- Floor and long sides of the container for a cart's lead-acid battery. Separate 4 mm plates close its ends.
- Contents: 24 cells of 23.5 kg, each 158 by 141 and 370 high, six along and four across. Plastic packers wedge them, 6 mm at each end and 4 mm at each side.
- Live parts reach 420 mm above the cells' base and should lie below the rim.
- The tray is lowered through a hatch with 600 mm between its ledges and 1,090 mm lengthwise. The lengthwise room includes a 50 mm foot at each end.
- It stands on three cross straps, 120 wide, at its middle and 514 mm to each side. Ribs of the hatch covers hang 478 mm above the straps.
- Acid may spill. One a cart, 30 a year.

Spilled acid argues for few seams, so the floor and both long sides are one sheet bent to a U. Only the end plates are welded in.

The inside follows from the cells. Four across with their packers need 572 mm, and six along need 960 mm between the end plates. With 4 mm sheet the U is 580 wide and 968 long. It passes the hatch's ledges with 10 mm at each side, and with its feet it is 1,068 mm long in an opening of 1,090.

The sides are 430 mm high. They stand 6 mm above the highest live part and stay 48 mm below the hatch ribs. They also stiffen the tray as deep beams, so the floor carries 564 kg of cells across the gaps between the straps.

S235 is cheap, bends to a 4 mm radius and welds easily. It has no resistance to acid of its own, so the whole tray is powder-coated after welding, when the seams can be covered too.

The part in CadQuery (millimetres):

```python
"""Battery tray."""

import cadquery as cq

CELL_L = 158
CELL_W = 141
TRAY_T = 4
TRAY_R = 4
TRAY_H = 430
END_PACKER = 6
SIDE_PACKER = 4
TRAY_L, TRAY_W = 6 * CELL_L + 2 * (END_PACKER + TRAY_T), 4 * CELL_W + 2 * (SIDE_PACKER + TRAY_T)


def folded_body(length, width, height, t, r):
    """A bent U along X, standing on z = 0."""
    inside = (
        cq.Workplane("XY", origin=(0, 0, t))
        .box(length, width - 2 * t, height - t, centered=(True, True, False))
        .faces("<Z").edges("|X").fillet(r)
    )
    return (
        cq.Workplane("XY")
        .box(length, width, height, centered=(True, True, False))
        .faces("<Z").edges("|X").fillet(r + t)
        .cut(inside)
    )


TRAY = dict(length=TRAY_L, width=TRAY_W, height=TRAY_H, t=TRAY_T, r=TRAY_R)

result = folded_body(**TRAY)
```
